The lid of a contact grill hangs on two brackets whose pivots also slide up and down, to suit thick food. Datum: the pivot axis, and the middle of the lug that carries the bracket.

- Lug: 25 mm wide at its root and slightly narrower at the tip, with a flat seat 0.2 mm below the axis. Two M3 threads, 9 mm apart, lie 11 mm from the axis.
- The pivot runs in an upright slot 10.6 mm wide, in walls that span 16 to 19 mm outboard of the lug's middle. A stop rib stands at 24.1 mm.
- Load: 35 N on the pivot in the slot, when the grill is lifted by its handle.
- Hot fat, steam, no lubrication.
- 300,000 of this hand a year, and as many mirrored.

At this volume a separate pin would mean another part and another joint, so the strip itself forms the pivot. The bracket is stainless 430, 2 mm thick, from a progressive die.

A 19 mm wide tab takes the two screws through 3.4 mm holes. From there the strip rises and curls round the axis to a 10 mm knuckle. The knuckle is 33 mm long and stands 14 mm out beyond the tab, which leaves 0.6 mm to the stop rib. Across the tab's width the curl stays open at 300°; over the outer 12 mm it is closed to 352°, so that a nearly full round runs in the slot.

The load acts about 17 mm from the lug's middle and twists the strip: 35 × 17 / (19 × 2² / 3) is about 23 MPa of shear. The bend into the tab has an inside radius of one thickness.

The part in OpenSCAD (millimetres):

```openscad
// Left hinge bracket. A tab for two screws, whose end is curled into a knuckle
// that stands out sideways as the pivot. Beside the tab the curl is shut.
// The origin lies on the pivot axis in the middle of the grill; the middle of
// this lug is at x = -87.

$fn = 96;
arc_step = 2;  // degrees per facet of the curl and the bend
eps = 0.01;

lug_x = 87;
bracket_t = 2;
bracket_w = 19;
bracket_l = 16;
bracket_corner = 4;
bracket_rise = 42;
bracket_flat = 2.1;
knuckle_r = 5;
bracket_screw_y = 11;
bracket_screw_pitch = 9;
bracket_hole = 3.4;
knuckle_l = 33;
knuckle_curl = 300;
pin_curl = 352;
bracket_seat = (knuckle_r + bracket_t) * cos(bracket_rise) - bracket_flat * sin(bracket_rise) - 2 * bracket_t;
bracket_bend_y = (knuckle_r + bracket_t) * sin(bracket_rise) + bracket_flat * cos(bracket_rise);
SIDES = [-1, 1];
side = -1;

t = bracket_t;

curl_start = 90 - bracket_rise;
bend = [bracket_bend_y, bracket_seat + 2 * t];
bend_end = 270 - bracket_rise;

// Point at a radius and an angle in degrees about a centre.
function polar(r, angle, center = [0, 0]) = center + r * [cos(angle), sin(angle)];

// Points along an arc, both ends included.
function arc(r, from, to, center = [0, 0]) =
    let (n = ceil(abs(to - from) / arc_step))
    [for (i = [0 : n]) polar(r, from + (to - from) * i / n, center)];

// Extrudes a profile drawn in y and z along x.
module extrude_x(length) {
    rotate([90, 0, 90])
        linear_extrude(length)
            children();
}

// tab, bend and rise to the knuckle
module tab_profile() {
    polygon(concat(
        [[bracket_l, bracket_seat]],
        arc(2 * t, 270, bend_end, bend),
        [
            polar(knuckle_r - t, curl_start),
            polar(knuckle_r - t / 2, curl_start + 10),  // tongue inside the knuckle wall
            polar(knuckle_r, curl_start)
        ],
        arc(t, bend_end, 270, bend),
        [[bracket_l, bracket_seat + t]]
    ));
}

// outline from above, with the free corners rounded
module tab_outline() {
    hull() {
        translate([-bracket_w / 2, 0])
            square([bracket_w, eps]);
        for (k = SIDES)
            translate([k * (bracket_w / 2 - bracket_corner), bracket_l - bracket_corner])
                circle(r = bracket_corner);
    }
}

module tab() {
    intersection() {
        translate([lug_x - bracket_w / 2 - eps, 0, 0])
            extrude_x(bracket_w + 2 * eps)
                tab_profile();
        translate([lug_x, 0, -knuckle_r])
            linear_extrude(2 * knuckle_r)
                tab_outline();
    }
}

module curl_profile(curl) {
    curl_end = curl_start + curl;
    polygon(concat(
        arc(knuckle_r, curl_start, curl_end),
        arc(knuckle_r - t, curl_end, curl_start)
    ));
}

// knuckle, shut beside the tab
module knuckle() {
    for (section = [[0, knuckle_curl], [bracket_w + t, pin_curl]])
        translate([lug_x - bracket_w / 2 + section[0], 0, 0])
            extrude_x(knuckle_l - section[0])
                curl_profile(section[1]);
}

module bracket() {
    difference() {
        union() {
            tab();
            knuckle();
        }

        // screw holes
        for (k = SIDES)
            translate([lug_x + k * bracket_screw_pitch / 2, bracket_screw_y, 0])
                cylinder(d = bracket_hole, h = 4 * t, center = true);
    }
}

if (side > 0)
    bracket();
else
    mirror([1, 0, 0])
        bracket();
```
